This housing of an outdoor hose tap leads water at 69 bar (103 in test) past a 25 mm ball to a 3/4-11.5 NH male outlet, 45° below the inlet axis; 50,000 are needed a year, proof against ammonia. From the ball's centre (x downstream, z up), an M28 x 1 inlet cap stops at x = -15 and squeezes a gasket, 30.4 mm across and 1.2 thick, by 0.2; a 21 mm seat with a 15 mm port backs at x = 12; and an 8.5 mm stem with an 11 mm collar bears up through a washer, 11.2 across, at z = 14.8. Above that go two packing rings, 10.76 across and 1.4 thick, and an M12 x 1 gland with a 10.7 mm nose, while the handle's tab, 4.4 mm wide, sweeps from -x to +y at 10.35 to 12.85 mm radius, down to z = 20, and needs stops 90° apart for 5 N·m.

A curved pressure shell with a neck and stops suits investment casting in 304, which ammonia does not crack. The elbow's bend needs a soluble core; the mouth, neck and outlet are then machined.

The barrel is 31 mm over a 27 mm chamber. The wall is 1.5 mm at the inner end of the M28 thread, where 103 bar gives 10.3 × 28 / (2 × 1.5) = 96 MPa, against a yield of about 205. The gasket recess is 1 mm deep, which sets the squeeze.

The stem hole is 8.8 mm, so the collar cannot pass. A ledge at z = 15.8 carries the packing in a 10.8 mm box, and an undercut above it gives the gland's thread room to go down.

Two lugs on the neck stop the tab. They take 5,000 / 11.1 = 450 N, braced by a web of 9.7 mm radius that clears the tab by 0.65 mm. Past the 15 mm port the passage widens to 19 mm.

CAD program (CadQuery, mm):

```python
"""Body."""

import cadquery as cq
from math import cos, radians, sin

TRAVEL = 90
PORT_D = 15
BORE_CHAMFER = 0.4
SEAT_BACK = 12
POCKET_D, POCKET_X, CHAMBER_D = 21, 8.3, 27
JOINT_D = 28
JOINT_END = -7
RELIEF_W = 1.5
RECESS_D, RECESS_DEPTH = 30.6, 1
MOUTH_X, SEAM, COLLAR_D, COLLAR_END, BARREL_START = -15, 0.3, 33, -8.5, -7
BARREL_D, BARREL_END, FLATS_X, FLATS_AF, FLATS_R, BLEND = 31, 16, 11, 27.8, 1.5, 1  # flats for a 28 spanner
PANEL_X, PANEL_L, PANEL_H, PANEL_R, PANEL_Y = 2.8, 13, 11, 1.5, 15.7
ELBOW_X, ELBOW_D, ELBOW_R, SLOPE, SPOUT_L = 18.2, 26.4, 13.5, 45, 19
HOSE_D = 26.8
HOSE_L = 16
HOSE_BAND_D = 25.2
HOSE_CHAMFER = 1.5
PORT_END, SPOUT_BORE = 14, 19
NECK_D, NECK_TOP = 15.5, 25
LUG_Z, LUG_T, LUG_REACH, LUG_R, LUG_TAPER, LUG_BLEND, LOCK_LUG_W, LOCK_LUG_TIP = 22.2, 3.4, 12.4, 0.5, 0.7, 0.8, 6.6, 2.5
STOP_LUG_W, WEB_R, WEB_LAP = 5, 9.7, 30
SPOT_D, SPOT_Z, STEM_HOLE, LEDGE_Z, BOX_D, BOX_TOP, BOX_MOUTH = 11.5, 14.8, 8.8, 15.8, 10.8, 19.5, 11
UNDERCUT_D, UNDERCUT_W = 12.2, 2  # takes the lead of the tap, so that the gland can be screwed down to its head
GLAND_D = 12
TAB_W = 4.4
SPOUT = cq.Plane(origin=(ELBOW_X + ELBOW_R * sin(radians(SLOPE)), 0, ELBOW_R * (cos(radians(SLOPE)) - 1)),
                 xDir=(0, 1, 0), normal=(cos(radians(SLOPE)), 0, -sin(radians(SLOPE))))  # the end of the elbow
HOSE_START = SPOUT_L - HOSE_L
BOX_LEAD_IN, UNDERCUT_TOP = (BOX_MOUTH - BOX_D) / 2, BOX_TOP + UNDERCUT_W


def section(points, plane="XY"):
    """A half section, ready to be revolved."""
    return cq.Workplane(plane).polyline(points).close()


def lug(right, left, right_taper, left_taper, tip=LUG_T):
    """A lug of the neck that points along +x, between y = right and y = left."""
    tip_right, tip_left = right + right_taper, left - left_taper
    return (
        cq.Workplane("YZ", origin=(NECK_D / 6, 0, LUG_Z))
        .moveTo((right + left) / 2, 0)
        .rect(left - right, LUG_T)
        .workplane(offset=LUG_REACH - NECK_D / 6)
        .moveTo((tip_right + tip_left) / 2, 0)
        .rect(tip_left - tip_right, tip)
        .loft(ruled=True)
        .edges("not <X")
        .fillet(LUG_R)
    )


def body_outside():
    """The body's cast skin, solid, up to where the hose thread begins."""
    body = section([(MOUTH_X, 0), (ELBOW_X, 0), (ELBOW_X, ELBOW_D / 2), (BARREL_END, BARREL_D / 2),
                    (MOUTH_X, BARREL_D / 2)]).revolve(360, (0, 0), (1, 0))
    neck = cq.Workplane("XY").circle(NECK_D / 2).extrude(NECK_TOP)
    neck_foot = cq.selectors.BoxSelector((-NECK_D, -NECK_D, BARREL_D / 4), (NECK_D, NECK_D, BARREL_D / 2 + BLEND), boundingbox=True)
    body = body.union(neck).edges(neck_foot).fillet(BLEND)

    collar = (
        cq.Sketch()
        .polygon([(MOUTH_X, 0), (BARREL_START, 0), (BARREL_START, BARREL_D / 2 - 0.1), (COLLAR_END, COLLAR_D / 2),
                  (MOUTH_X, COLLAR_D / 2), (MOUTH_X, 0)])
        .vertices(cq.selectors.NearestToPointSelector((COLLAR_END, COLLAR_D / 2, 0)))
        .fillet(BLEND)
    )
    body = body.union(cq.Workplane("XY").placeSketch(collar).revolve(360, (0, 0), (1, 0)))

    # spanner flats, which run out in a radius
    flat = (
        cq.Workplane("XY")
        .box(BARREL_D, BARREL_D, BARREL_D, centered=(False, False, True))
        .edges("|Z")
        .fillet(FLATS_R)
        .translate((FLATS_X, FLATS_AF / 2, 0))
    )
    for k in range(6):
        body = body.cut(flat.rotate((0, 0, 0), (1, 0, 0), 60 * k))

    panel = cq.Workplane("XY").box(PANEL_L, 2 * PANEL_Y, PANEL_H).edges("|Y").fillet(PANEL_R).translate((PANEL_X, 0, 0))
    body = body.union(panel).union(elbow(ELBOW_D, HOSE_START))

    # lugs for a locking lever
    lock_lug = lug(-LOCK_LUG_W / 2, LOCK_LUG_W / 2, LUG_TAPER, LUG_TAPER, LOCK_LUG_TIP)
    reach = NECK_D / 2 + 1
    lug_roots = cq.selectors.BoxSelector((-LOCK_LUG_W, -reach, LUG_Z - 2.2), (reach, LOCK_LUG_W, LUG_Z + 2.2), boundingbox=True)
    body = (
        body.union(lock_lug)
        .union(lock_lug.rotate((0, 0, 0), (0, 0, 1), -TRAVEL))
        .edges(lug_roots)
        .fillet(LUG_BLEND)
    )

    open_stop = lug(TAB_W / 2, TAB_W / 2 + STOP_LUG_W, 0, LUG_TAPER).rotate((0, 0, 0), (0, 0, 1), 180)
    shut_stop = lug(-TAB_W / 2 - STOP_LUG_W, -TAB_W / 2, LUG_TAPER, 0).rotate((0, 0, 0), (0, 0, 1), 180 - TRAVEL)

    # a web inside the tab's sweep braces both stops
    web_section = cq.Sketch().push([(WEB_R - LUG_T / 2, LUG_Z)]).rect(LUG_T, LUG_T).reset().vertices().fillet(LUG_R)
    web = (
        cq.Workplane("XZ")
        .placeSketch(web_section)
        .revolve(TRAVEL + 2 * WEB_LAP, (0, 0), (0, 1))
        .rotate((0, 0, 0), (0, 0, 1), 180 - TRAVEL - WEB_LAP)
    )
    return body.union(open_stop).union(shut_stop).union(web)


def elbow(d, length):
    """A round section that follows the elbow, and runs on for length along the outlet."""
    bend = cq.Workplane("YZ", origin=(ELBOW_X, 0, 0)).circle(d / 2).revolve(SLOPE, (0, -ELBOW_R), (1, -ELBOW_R))
    return bend.union(cq.Workplane(SPOUT).circle(d / 2).extrude(length))


def passage(length):  # the cored way from the port to the outlet
    port = section([(PORT_END, 0), (ELBOW_X, 0), (ELBOW_X, SPOUT_BORE / 2), (PORT_END + (SPOUT_BORE - PORT_D) / 2, SPOUT_BORE / 2),
                    (PORT_END, PORT_D / 2)]).revolve(360, (0, 0), (1, 0))
    return port.union(elbow(SPOUT_BORE, length))


crest, band, band_end, floor = HOSE_D / 2, HOSE_BAND_D / 2, HOSE_START + RELIEF_W, MOUTH_X + RECESS_DEPTH
outlet_end = cq.selectors.DirectionMinMaxSelector(SPOUT.zDir, True)

body = body_outside()
body = body.faces("<X").edges().chamfer(SEAM)
body = body.faces(outlet_end).edges().chamfer(ELBOW_D / 2 - band)

# turned band and hose thread
hose = section([(0, HOSE_START), (band, HOSE_START), (band, band_end), (crest, band_end + crest - band), (crest, SPOUT_L - HOSE_CHAMFER),
                (crest - HOSE_CHAMFER, SPOUT_L), (0, SPOUT_L)],
               cq.Plane(origin=SPOUT.origin, xDir=SPOUT.xDir, normal=SPOUT.yDir * -1)).revolve(360, (0, 0), (0, 1))
body = body.union(hose).cut(passage(SPOUT_L))
body = body.faces(outlet_end).edges(cq.selectors.RadiusNthSelector(0)).chamfer(BORE_CHAMFER)

# gasket recess, cap thread, ball chamber, seat pocket and port
body = body.cut(
    section([(MOUTH_X, 0), (MOUTH_X, RECESS_D / 2), (floor, RECESS_D / 2), (floor, JOINT_D / 2), (JOINT_END, JOINT_D / 2),
             (JOINT_END, CHAMBER_D / 2), (POCKET_X, CHAMBER_D / 2), (POCKET_X, POCKET_D / 2), (SEAT_BACK, POCKET_D / 2),
             (SEAT_BACK, PORT_D / 2), (PORT_END, PORT_D / 2), (PORT_END, 0)]).revolve(360, (0, 0), (1, 0))
)

# spot face, stem hole, packing box, undercut and gland thread
body = body.cut(
    section([(0, 0), (SPOT_D / 2, 0), (SPOT_D / 2, SPOT_Z), (STEM_HOLE / 2, SPOT_Z), (STEM_HOLE / 2, LEDGE_Z), (BOX_D / 2, LEDGE_Z),
             (BOX_D / 2, BOX_TOP - BOX_LEAD_IN), (BOX_MOUTH / 2, BOX_TOP), (UNDERCUT_D / 2, BOX_TOP), (UNDERCUT_D / 2, UNDERCUT_TOP),
             (GLAND_D / 2, UNDERCUT_TOP), (GLAND_D / 2, NECK_TOP), (0, NECK_TOP)], "XZ").revolve(360, (0, 0), (0, 1))
)

result = body
```
